Side plate of a fork carriage, two per truck, 120 a year. Datum: mast track centre (x toward the forks) and lowest roller (z up).

Rollers sit at z = 0, 223 and 393, x = -0.3, 0.3 and 0.3. Their keyed 45 mm pins have 17.5 mm seats, and an M12 screw clamps each against a 60 mm washer. Near full lift the top roller is out and the middle one carries 17 kN, 36 mm to the side.

Fork bars meet the plate at x = 98.5, z = 37 to 94 and 361 to 418. The upper pulls forward with 11 kN, the lower pushes back.

Fixed stops reach x = -38.5 and must be met at z = 78 from below and z = 228 from above. Switches with 4 mm range face x = -61 and need a target from z = 118 to 208. Mast ties begin at x = -64.5. M6 cable fittings: x = -16.5 and 49.5, z = 278.

The plate must be thicker than the 17.5 mm pin seats, or the washers would clamp the pins and not the plate. 20 mm S355 does that and welds well to the fork bars.

The body is 133 mm wide, from x = -34.5, 4 mm clear of the stops, to the bars. At the middle roller the upper bar bends it with 11 kN x 166 mm = 1.8 kN m. Less the 45 mm bore, which lies off centre, that gives about 60 MPa. The roller's sideways offset adds bending that is still to be tested.

An ear at the back reaches x = -50.5, so it overlaps the stops by 12 mm and meets them at z = 78 and 228. A further step to x = -58.5 is the switches' target, 2.5 mm from them and 6 mm from the ties. 

The three seats are bored to 45.02 mm in one set-up, so the rollers line up, and a broach cuts the keyways. The seats and the faces round them, 60 mm across on both sides, stay unpainted: paint would tighten the bores and creep under the clamped faces, whose pressure keeps the rollers' sideways moment from tipping the pins. Two M6 threads take the cable fittings.

The model, in build123d:

```python
"""Roller plate.

Here x runs from the load axle and z from the ground, with the forks raised by 420; the brief's datum lies at x = 36.5, z = 492.
"""

from functools import cache
from build123d import *

MAST_BACK = -28
MAST_Z = (45, 1930)
CHANNEL_W = 129
TRACK_X = MAST_BACK + CHANNEL_W / 2
UPPER_STOP = (84, 44, 15)
STOP_REACH = -2
UPPER_STOP_Z, OVERRUN = MAST_Z[1] - UPPER_STOP[2], 15  # the ram's own end stops the lift; the upper stops lie so far beyond it
LOW_TIE_Z = 150
RAM_X = 35
LIFT, LIFTED = 1600, 420  # whole travel of the forks, and how far they stand raised
PULLEY_ROOT = 96
PULLEY_R = PULLEY_ROOT / 2 + 3
LIMIT_Z = (195, 1850)
LIMIT_EARLY = (5, 30)
FORK_Z = 55 + LIFTED
FORK_FACE = 200
FORK_T = 35
BAR_FACE = FORK_FACE - FORK_T
BAR_T = 30
BAR_BACK = BAR_FACE - BAR_T
BAR_LOW = FORK_Z - FORK_T + 76
BAR_TOP = BAR_LOW + 407
LIP_H = 13
ROLLER = (45, 88.4, 30)
ROLLER_Z = (492, 715, 885)
ROLLER_KEY_B = 6
ROLLER_KEYWAY = (ROLLER[0] / 2 - 3.5, ROLLER[0] / 2 + 2.8)  # its floors in pin and plate
ROLLER_AT = [(TRACK_X + s * 0.3, z) for s, z in zip((-1, 1, 1), ROLLER_Z)]  # the lowest rollers bear on the rear flanges, the others on the front
ROLLER_PLATE_T = 20
ROLLER_PLATE_Z = (450, 925)
ROLLER_HOLE = ROLLER[0] + 0.02
STOP_EAR, EAR_X, CAM_X = (LOW_TIE_Z + LIFTED, UPPER_STOP_Z - OVERRUN - LIFT + LIFTED), -14, -22  # meets the lower and the upper stop
EAR_CAM = (LIMIT_Z[0] - LIMIT_EARLY[0] + LIFTED, LIMIT_Z[1] + LIMIT_EARLY[1] - LIFT + LIFTED)
WIRE_X = 20
WIRE_Z = 770
UP = (0, 0, 1)
AHEAD = (1, 0, 0)
HUNG = (Align.CENTER, Align.CENTER, Align.MAX)
CUT = Mode.SUBTRACT


def on(point, z_dir=UP, x_dir=None):
    """A place at a point, with its z along z_dir."""
    return Plane(origin=point, x_dir=x_dir or ((0, 1, 0) if abs(z_dir[0]) > 0.99 else AHEAD), z_dir=z_dir).location


def across(side, x, y, z):
    """A place on that side of the truck whose z points outward."""
    return on((x, side * y, z), (0, side, 0))


def outline(points):
    """A face through (u, v) corners; a third number rounds that corner."""
    if sum(a[0] * b[1] - b[0] * a[1] for a, b in zip(points, [*points[1:], points[0]])) < 0:
        points = points[::-1]
    face = Face(Wire.make_polygon([p[:2] for p in points]))
    for u, v, radius in (p for p in points if len(p) == 3):
        face = face.fillet_2d(radius, [face.vertices().sort_by_distance((u, v, 0))[0]])
    return face


def drill(places, d, depth=60.0, start=0.0):
    """Holes down the -z of each place."""
    with Locations(*[p * Pos(0, 0, -start) for p in places]):
        Cylinder(d / 2, depth, align=HUNG, mode=CUT)


@cache
def make_roller_blank():
    (low, top), back, bar = ROLLER_PLATE_Z, STOP_REACH + 4, BAR_TOP - LIP_H - 5
    ear = [(back, STOP_EAR[1]), (EAR_X, STOP_EAR[1]), (EAR_X, EAR_CAM[1]), (CAM_X, EAR_CAM[1]), (CAM_X, EAR_CAM[0]), (EAR_X, EAR_CAM[0]), (EAR_X, STOP_EAR[0]), (back, STOP_EAR[0])]
    with BuildPart() as plate:
        with BuildSketch(Plane.XZ):
            add(outline([(back, low, 15), (BAR_BACK, low, 15), (BAR_BACK, bar), (BAR_BACK - 45, top, 15), (back, top, 20), *ear]))
        extrude(amount=ROLLER_PLATE_T / 2, both=True)
    return plate.part


@cache
def make_roller_plate():
    with BuildPart() as plate:
        add(make_roller_blank())
        with BuildSketch(Plane.XZ), Locations(*ROLLER_AT):
            Circle(ROLLER_HOLE / 2)
            Rectangle(ROLLER_KEY_B, ROLLER_KEYWAY[1], align=(Align.CENTER, Align.MIN))
        extrude(amount=ROLLER_PLATE_T / 2, both=True, mode=CUT)
        drill([across(1, x, ROLLER_PLATE_T, WIRE_Z) for x in (WIRE_X, RAM_X + PULLEY_R)], 6)
    return plate.part


result = make_roller_plate()
```
